One module place beside the breaker in our car charger is empty. When the caretaker opens the flap over it, his fingers must not get through to the 230 V wiring, so we need a part to close the hole.

The opening is 18 mm wide and 46 mm high, in a moulded panel 2 mm thick. Measured from the opening's edges, the panel's front is free for 2.8 mm to the left and 3.8 mm above, with more room on the other sides. Behind the panel 20 mm is free.

It goes in from the front by hand, without tools, and then stays. It sees no load beyond a finger's push. The flap keeps rain off, but the part sits close to mains switchgear and must not feed a flame. We build 20,000 chargers a year, with one in each.

A finger's push must not drive the cover through the hole, so the 2 mm plate laps the panel by 0.85 mm on all four sides. The part is injection moulded in PC-ABS V0, which is flame-retardant and springy enough for snap legs.

Four barbed legs, each 4 mm wide, hold it. Their barbs reach 0.4 mm past the opening's edge, and their shoulders sit 2.05 mm behind the plate, which leaves 0.05 mm of play on the 2 mm panel.

The laps stop short of the corners, where the legs stand. Seen from the front, nothing covers the barbs there, so the front half of the mould reaches down to their shoulders and no slide is needed. At those corners the plate still fills the opening to within 0.15 mm. The legs taper toward their tips, which leads them into the hole.

CAD program (OpenSCAD, mm):

```openscad
// Blank.

$fn = 96;

THIN = 2;
DRAFT = 1;
PLAY = 0.3;
MODULE = 18;
SLOT_H = 46;

half = SLOT_H / 2 - 0.15;
wide = MODULE - PLAY;
eps = 0.01;

// block that narrows upwards by DRAFT on every side
module drafted_block(x, y, h) {
    inset = 2 * h * tan(DRAFT);
    linear_extrude(h, scale = [(x - inset) / x, (y - inset) / y])
        square([x, y], center = true);
}

// corner cutter that widens upwards by DRAFT, its inner corner at the origin
module notch(size = 8) {
    h = THIN + eps;
    hull()
        for (x = [0, size], y = [0, size])
            translate([x, y, 0])
                cylinder(h = h, r1 = 0, r2 = h * tan(DRAFT));
    translate([0, 0, -1])
        cube([size, size, 1 + eps]);
}

module plate() {
    difference() {
        drafted_block(wide + 2, 2 * half + 2, THIN);  // it laps the panel on all four sides
        for (i = [0, 1], j = [0, 1])
            mirror([i, 0, 0]) mirror([0, j, 0]) {
                translate([7 / 2, half, 0]) notch();
                translate([wide / 2, half - 2.5, 0]) notch();
            }
    }
}

// barbed legs
module leg() {
    rotate([90, 0, 90])
        linear_extrude(4)
            polygon([
                [half - 1.3, 0],
                [half - 1.1, -4],
                [half - 0.3, -4],
                [half + 0.55, -2.5],
                [half + 0.55, -THIN - 0.05],
                [half, -THIN - 0.05],
                [half, 0]
            ]);
}

union() {
    plate();
    for (x = [-wide / 2, wide / 2 - 4], j = [0, 1])
        translate([x, 0, 0]) mirror([0, j, 0]) leg();
}
```
